- Two of these fix a drone's motor plate on top of a round carbon arm. They must hold it without play and come off for repair.
- Datum: the tube's axis; y up, x across. The tube is 50 mm outside.
- The plate's flat underside lies at y = 31. It has M5 threads at x = ±35, 8 mm deep, and screws come from below.
- The pair stands 142 mm apart, 36 mm outboard and 106 mm inboard of the rotor.
- Rotor thrust is 450 N; the outer clamp takes about 336 N of it. Motor torque of up to 35 N m about the vertical adds about 250 N sideways on each.
- From below, on the centreline, an M5 screw enters: on the inner clamp it reaches a 5.1 mm hole in the tube to stop twist, on the outer one it holds a cover whose boss ends at y = -33.
- 800 a year, outdoors.

A carbon tube should be gripped all round, not pinched at two points, so I bore a 6061 block to 50 mm and slit it on one side. The same M5 screw that holds the plate draws the slit shut.

The block is 82 mm wide and 20 mm long on the tube. The 1.5 mm slit lies 8 mm above the axis, not on it. The ear below it is then 15 mm thick down to the screw head's seat at y = -7. A gusset runs under each ear, with a 9.5 mm recess that sinks the head. At the 5 to 7 kN of a tight M5, I estimate 170 to 240 MPa, against a yield of 276; that is still to be tested by tightening.

Below the tube the block narrows to a flat pad at y = -33 with an M5 thread, which serves twist screw and cover alike, so one piece does for both places. The profile and bore are milled flat, then the block is stood on edge for holes and slit.

The model, in build123d:

```python
"""Pod clamp."""

from functools import cache
from build123d import *

CLEAR = {3: 3.4, 4: 4.5, 5: 5.5, 6: 6.6, 8: 9, 10: 11}
CBORE = {5: (9.5, 5), 6: (11, 6.5), 8: (15, 3)}  # diameter, depth
LEAD_IN = 0.5
TUBE_D = 50
CLAMP_T = 20
CLAMP_W = 82
CLAMP_SCREW_Y = 35
CLAMP_SLIT = 1.5
CLAMP_WAIST, CLAMP_EAR, CLAMP_PAD = 27, 7, 33
CLAMP_GUSSET, CLAMP_SLIT_Z = 36, 8  # a gusset reaches so far under each ear, and the screw's head is sunk in it
PLATE_Z = 31
CENTRED_DOWN = (Align.CENTER, Align.CENTER, Align.MAX)
UP = Vector(0, 0, 1)
NORTH = Vector(0, 1, 0)


def at(point, way=UP, x=None):
    """A place whose z axis points along way."""
    return Plane(origin=point, z_dir=way, x_dir=x).location


def holes(places, d, depth):
    """Holes that go into the piece against each place's z axis."""
    with Locations(*places):
        Cylinder(d / 2, depth, align=CENTRED_DOWN, mode=Mode.SUBTRACT)


def lead_in(places, d):
    """Chamfers the mouths of holes."""
    with Locations(*places):
        Cone(d / 2 - LEAD_IN, d / 2 + LEAD_IN, 2 * LEAD_IN, align=CENTRED_DOWN, mode=Mode.SUBTRACT)


def outline(points, plane=Plane.XY):
    """A face through corners (u, v), or (u, v, radius) where they are rounded."""
    clockwise = sum(a[0] * b[1] - a[1] * b[0] for a, b in zip(points, [*points[1:], points[0]])) < 0
    with BuildSketch(plane) as sketch:
        with BuildLine():
            Polyline(*[p[:2] for p in (points[::-1] if clockwise else points)], close=True)
        make_face()
        for p in points:
            if len(p) == 3:
                fillet(sketch.vertices().sort_by_distance((p[0], p[1], 0))[0], p[2])
    return sketch.sketch


def both_sides(points):
    """The closed outline whose right half is points."""
    return [*points, *[(-p[0], *p[1:]) for p in reversed(points)]]


@cache
def make_pod_clamp():
    with BuildPart() as clamp:
        with BuildSketch():
            add(outline(both_sides([(CLAMP_W / 2, PLATE_Z), (CLAMP_W / 2, -CLAMP_EAR), (CLAMP_GUSSET, -CLAMP_EAR, 3.5), (CLAMP_WAIST, -21, 8), (12, -CLAMP_PAD, 8)])))
            Circle(TUBE_D / 2, mode=Mode.SUBTRACT)
            with Locations((0, CLAMP_SLIT_Z)):
                Rectangle(CLAMP_W, CLAMP_SLIT, align=(Align.MIN, Align.MIN), mode=Mode.SUBTRACT)
        extrude(amount=CLAMP_T / 2, both=True)
        holes([at((x, PLATE_Z, 0), NORTH) for x in (-CLAMP_SCREW_Y, CLAMP_SCREW_Y)], CLEAR[5], PLATE_Z + CLAMP_EAR)
        holes([at((x, -CLAMP_PAD, 0), -NORTH) for x in (-CLAMP_SCREW_Y, CLAMP_SCREW_Y)], CBORE[5][0], CLAMP_PAD - CLAMP_EAR)
        holes([at((0, -CLAMP_PAD, 0), -NORTH)], 5, CLAMP_PAD)
        lead_in([at((0, 0, s * CLAMP_T / 2), s * UP) for s in (-1, 1)], TUBE_D)
    return clamp.part


result = make_pod_clamp()
```
